- Sits on a vertical support post under a robot's body and passes the post's upward load to a rubber buffer.
- Post: stainless tube 50 × 2 mm, with 6.2 mm cross holes at several heights. The flange is moved from hole to hole by hand to set the post's height. The highest setting uses a hole in a 46 mm tube below the post.
- The buffer lies on top: a rubber ring 62 mm outside, 8 mm thick. It meets a guide above.
- Screw heads under the floor, on a 78 mm circle, come within about 4 mm of the flange's top when the buffer touches. The buffer then gives another 1.2 mm.
- Load: 660 N, in knocks.
- It must not rattle on the post.
- Mud and water all the time. 40 a year.

The flange must carry 660 N and still be easy to move, so one M6 cross bolt through the post's hole holds it. I turn it from acetal: it does not corrode on the wet post.

It is 100 mm across and 18 mm high, with a 50.6 mm bore. The bolt's head is sunk to a seat 40 mm from the axis, and the far wall is tapped M6. That leaves 14.7 mm of plastic on the bolt at each side: 660 / (6 × 29.4) = 3.7 MPa, low for acetal. The sunk head does not catch weeds.

An M8 set screw at right angles to the bolt takes up the play. On the 46 mm tube it has 2.3 mm a side to bridge, which I accept for one setting. All rims have 1 mm chamfers.

The part in CadQuery (millimetres):

```python
"""Clamp flange. Its bolt runs along y through a hole of the post, and its set screw takes up the play."""

import cadquery as cq

TUBE_D = 50
TUBE_PLAY = 0.6
COLLAR_D, COLLAR_H, COLLAR_CHAMFER = 100, 18, 1
INDEX_HOLE, INDEX_SEAT, INDEX_HEAD_D = 6.2, 40, 11  # a hole for each setting; the M6 bolt's head lies sunk in the flange


def collar_ring():
    return (
        cq.Workplane("XY")
        .circle(COLLAR_D / 2)
        .circle((TUBE_D + TUBE_PLAY) / 2)
        .extrude(COLLAR_H)
        .edges("%CIRCLE")
        .chamfer(COLLAR_CHAMFER)
    )


middle = (0, 0, COLLAR_H / 2)
flange = (
    collar_ring()
    .cut(cq.Workplane("YZ", origin=middle).circle(8 / 2).extrude(COLLAR_D))  # M8
    .cut(cq.Workplane("XZ", origin=middle).circle(6 / 2).extrude(COLLAR_D))  # M6
    .cut(cq.Workplane("XZ", origin=middle).circle(INDEX_HOLE / 2).extrude(-COLLAR_D))
    .cut(
        cq.Workplane("XZ", origin=(0, INDEX_SEAT, COLLAR_H / 2))
        .circle(INDEX_HEAD_D / 2)
        .extrude(-COLLAR_D)
    )
)

result = flange
```
